Top plate of a microscope's XY stage: it runs 25 mm each way in x, rides as far each way in y on the middle plate, and carries 25 kg. Datum: optical axis, z from the table.

Below, the middle plate ends at z 27. Two guide rails, tops at z 33, take M4 screws at x ±12.5 and ±37.5, y 23.5 and 229.5; the rear rail's outer side is at y 233, and its preload must be set from outside. Beside them, at y 29.7 to 38 and 215 to 223.3, lie the middle plate's fixed rails, just as high, and the plate runs over these. The plate must clear, over its stroke, a drive 28 wide along x 0, from y 41 to 212 with the y stroke counted in, top z 31, a bridge at y 105 (66 x 12, top z 36), and a cross drive at y −33, from x −46 to 74, also 28 wide, top z 43, with its motor's lead beside it as far as y −15. Bridge and cross drive ride on the middle plate too, so the plate passes them in x only. That drive's nut meets the plate at z 43.5, with M3 threads at x −7.8, y −40.5 and −25.5.

On top, the column's foot takes M6 screws at (±63, 150) and (±63, 223), and 5 mm dowels at (±63, 186). A brass plate takes an M3 screw at (−58.5, 42), and the left side takes two more at y 20 and 176, z 42. A housing hangs at z 53, its front cover at z 51. Posts stand 118 mm from the middle at y 195. 150 a year.

The plate has to be stiff over its guides and hollow over the drives, so it is milled from one piece of 6061 aluminium, 150 x 295 x 21.5 mm. At 75 mm half-width plus 25 mm of stroke it stays 18 mm off the posts.

Its underside is at z 27.5, 0.5 mm over the middle plate, and its top at z 49. Rail seats are cut to z 33. Their M4 heads are sunk 6 mm, which leaves 10 mm of metal under them. Over the middle plate's fixed rails the cut goes to z 33.5, 0.5 mm clear of them. Behind the rear rail the seat is 0.3 mm wide of it, and three M3 set screws from the back face push the rail in.

Each pocket is its drive's outline plus the stroke. The deepest, for the cross drive, leaves a 5.5 mm roof; the nut screws are sunk 3 mm into it. It is open on the right, where the motor runs out.

The column's M6 threads are 10.5 mm deep, and its dowels are a press fit, so the foot lifts off them.

The part in CadQuery (millimetres):

```python
"""Stage top plate."""

import math
import cadquery as cq

PITCH = {3: 0.5, 6: 1.0}
CLEARANCE = {3: 3.4, 4: 4.5}
COUNTERBORE = {4: 7.5}
BUTTON_HEAD = {3: (5.7, 1.65)}
CARBIDE_POINT, TWIST_POINT = 140, 118
PRESS = 0.02
NEMA_FACE = 28
UP = (0, 0, 1)
LEFT = (-1, 0, 0)
STAGE_TRAVEL = 50
STAGE_MOTOR = 40
HALF = NEMA_FACE / 2
LEAD_WAY = 18.6
MOTOR_WALL = 13
BEARING_WALL = 6
CAP_T = 2
NUT_L = 7
NUT_TOP = 14.5
NUT_SCREW_Y = 7.5
NUT_GRIP = 2.5
NUT_SINK = 6.5
OVERTRAVEL = 0.3
BAY_FLOOR = 3
RELIEF = 0.3  # behind the rail that the preload screws set
CROSS = dict(high=8, wide=18, line=5.5, holes=(-37.5, -12.5, 12.5, 37.5))
GAP = 0.5  # between plates that pass each other
STAGE_W, STAGE_FRONT, STAGE_BACK = 150, -53, 242
MIDDLE_TOP = 27
STAGE_TOP = 49
X_RAIL_Y = (29, 224)
X_RAIL_Z = 29
Y_DRIVE_AT, X_DRIVE_Y, X_MOTOR_END, X_BAY_FLOOR = 105, -33, 74, 15
SIDE_SCREW_Y = (20, 176)
BRIDGE_L = 66
BRIDGE_W = 12
BRIDGE_TOP = 36
BRASS_PLATE_AT = (-58.5, 42)
FOOT_BOLTS, FOOT_DOWELS = [(x, y) for x in (-63, 63) for y in (150, 223)], [(-63, 186), (63, 186)]


def window(travel):
    """Half the room between a drive's two walls."""
    return (travel + NUT_L) / 2 + OVERTRAVEL


def motor_end(travel):
    """How far a drive reaches behind its origin."""
    return window(travel) + MOTOR_WALL + STAGE_MOTOR


def cap_end(travel):
    """How far a drive reaches ahead of its origin."""
    return window(travel) + BEARING_WALL + CAP_T + BUTTON_HEAD[3][1]


def level(spots, z):
    return [(x, y, z) for x, y in spots]


def span(size):
    return size if isinstance(size, tuple) else (-size, size)


def block(x, y, z, r=0):
    """A box between limits (one number: to each side of 0), its upright edges rounded by r."""
    (x0, x1), (y0, y1), (z0, z1) = (sorted(span(s)) for s in (x, y, z))
    body = cq.Workplane("XY").box(x1 - x0, y1 - y0, z1 - z0, centered=False).translate((x0, y0, z0))
    return body.edges("|Z").fillet(r) if r else body


def hole(p, spots, way, d, depth, core, run_on=0, mouth=0, point=CARBIDE_POINT):
    """Blind holes from the face that looks along way."""
    wall = [(0, 0), (mouth / 2, 0), (d / 2, (d - mouth) / 2)] if mouth else [(0, 0), (d / 2, 0)]
    floor = [(core / 2, -depth), (core / 2, -depth - run_on)] if run_on else []
    tip = core / 2 / math.tan(math.radians(point / 2))
    profile = wall + [(d / 2, -depth)] + floor + [(0, -depth - run_on - tip)]
    cutter = cq.Workplane("XZ").polyline(profile).close().revolve(360, (0, 0), (0, 1)).val()
    for spot in spots:
        p = p.cut(cq.Workplane(obj=cutter.moved(cq.Plane(origin=spot, normal=way).location)))
    return p


def tapped(p, spots, way, d, depth):
    pitch = PITCH[d]
    return hole(p, spots, way, d, depth, round((d - pitch) * 20) / 20, 2 * pitch)


def reamed(p, spots, way, d, depth):
    return hole(p, spots, way, d, depth, math.ceil((d - 0.185) * 20) / 20, 0.7, mouth=d + 0.6)


STAGE_Y = (STAGE_FRONT, STAGE_BACK)
X_DRIVE_X = X_MOTOR_END - motor_end(STAGE_TRAVEL)
X_CAP_END = X_DRIVE_X - cap_end(STAGE_TRAVEL)
X_ROOF = X_BAY_FLOOR + HALF + NUT_TOP
TOP_RAIL_SEAT, X_PRELOAD_Z, PRELOAD_STAGE_X = 43, 30.5, (-50, 0, 50)

half, under, seat = STAGE_W / 2, MIDDLE_TOP + GAP, X_RAIL_Z + CROSS["high"] / 2

plate = block(half, STAGE_Y, (under, STAGE_TOP), 1.5)
for y, out in zip(X_RAIL_Y, (-1, 1)):
    plate = plate.cut(block(half, (y - out * 9.7, y + out * CROSS["wide"] / 2 + RELIEF * (out > 0)), (under, seat)))
    plate = plate.cut(block(half, (y - out * 9.7, y + out * GAP), (under, seat + GAP)))
# room for the Y drive and its bridge
plate = plate.cut(block(HALF + STAGE_TRAVEL / 2 + 2, X_RAIL_Y, (under, BAY_FLOOR + NEMA_FACE + 1), 4.5))
plate = plate.cut(
    block(
        BRIDGE_L / 2 + STAGE_TRAVEL / 2 + 3,
        (Y_DRIVE_AT - BRIDGE_W / 2 - 1, Y_DRIVE_AT + BRIDGE_W / 2 + 1),
        (under, BRIDGE_TOP + 1),
        4.5,
    )
)
# for the X drive and its motor's lead
plate = plate.cut(
    block(
        (X_CAP_END - STAGE_TRAVEL / 2 - 1, half + 10),
        (X_DRIVE_Y - HALF - 1.5, X_DRIVE_Y + LEAD_WAY),
        (under, X_ROOF),
        4.5,
    )
)

top = cq.Workplane("XY", origin=(0, 0, STAGE_TOP))
plate = (
    plate.copyWorkplane(top)
    .pushPoints([(x, y + out * CROSS["line"]) for y, out in zip(X_RAIL_Y, (-1, 1)) for x in CROSS["holes"]])
    .cboreHole(CLEARANCE[4], COUNTERBORE[4], STAGE_TOP - TOP_RAIL_SEAT)
)
plate = (
    plate.copyWorkplane(top)
    .pushPoints([(X_DRIVE_X, X_DRIVE_Y + s * NUT_SCREW_Y) for s in (-1, 1)])
    .cboreHole(CLEARANCE[3], NUT_SINK, STAGE_TOP - X_ROOF - NUT_GRIP)
)
plate = tapped(plate, level(FOOT_BOLTS, STAGE_TOP), UP, 6, 10.5)
plate = reamed(plate, level(FOOT_DOWELS, STAGE_TOP), UP, 5 - PRESS, 8)
plate = tapped(plate, [(*BRASS_PLATE_AT, STAGE_TOP)], UP, 3, 7)
plate = plate.cut(
    cq.Workplane("XZ", origin=(0, STAGE_BACK, 0))
    .pushPoints([(x, X_PRELOAD_Z) for x in PRELOAD_STAGE_X])
    .circle(3 / 2)
    .extrude(STAGE_BACK - X_RAIL_Y[1] - CROSS["wide"] / 2 - RELIEF)
)
plate = tapped(plate, [(-half, y, 42) for y in SIDE_SCREW_Y], LEFT, 3, 7)
plate = hole(plate, [(-half, -36, 32)], LEFT, 4, 0.5, 4, point=TWIST_POINT)

result = plate
```
